A robot's hand holds each sack down from above with a flat metal plate, 250 × 260 mm, while it swings. The plate alone would slide on a woven sack and its screws would tear it, so it needs a facing. Four M6 button-head screws, with heads 10.5 mm across and 3.3 mm high, stand on the plate's sack side at X ±30, Y ±10 mm from its middle, and must come out with the facing in place. The two edges at X ±125 are bent up, away from the sack. A cylinder presses with up to 245 N. Fertiliser dust and traces of grease are present. Each robot has two, so 600 a year.

Grip, grease and the screw heads decide this piece. NBR rubber grips a woven sack and stands grease. I cut it from 4 mm sheet, which is 0.7 mm thicker than the heads are high, so the rubber touches the sack and the steel doesn't. The pressure is only about 4 kPa, so the rubber hardly gives.

Four 13 mm holes leave just over 1 mm round each head. That lets the screws come out without peeling the rubber off, and allows for a liner that is glued slightly askew.

The liner measures 240 × 250 mm and stays 5 mm inside the plate on every side. It then lies on flat metal short of the two bends, and no edge hangs over for a sack to catch. Its corners are rounded to 6 mm, because a sharp one is the first to lift.

CAD program (CadQuery, mm):

```python
"""Press liner."""

import cadquery as cq


def corners(x, y):
    return [(x, y), (-x, y), (-x, -y), (x, -y)]


PRESS_CYLINDER = dict(plate_screws=corners(30, 10))
PRESS_PLATE = dict(liner=(240, 250), liner_thick=4, liner_hole=13)

# grips the sack, and stands above the plate's screw heads
liner = (
    cq.Workplane("XY")
    .rect(*PRESS_PLATE["liner"])
    .extrude(PRESS_PLATE["liner_thick"])
    .edges("|Z")
    .fillet(6)
    .faces(">Z")
    .workplane(origin=(0, 0, PRESS_PLATE["liner_thick"]))
    .pushPoints(PRESS_CYLINDER["plate_screws"])
    .hole(PRESS_PLATE["liner_hole"])
)

result = liner
```
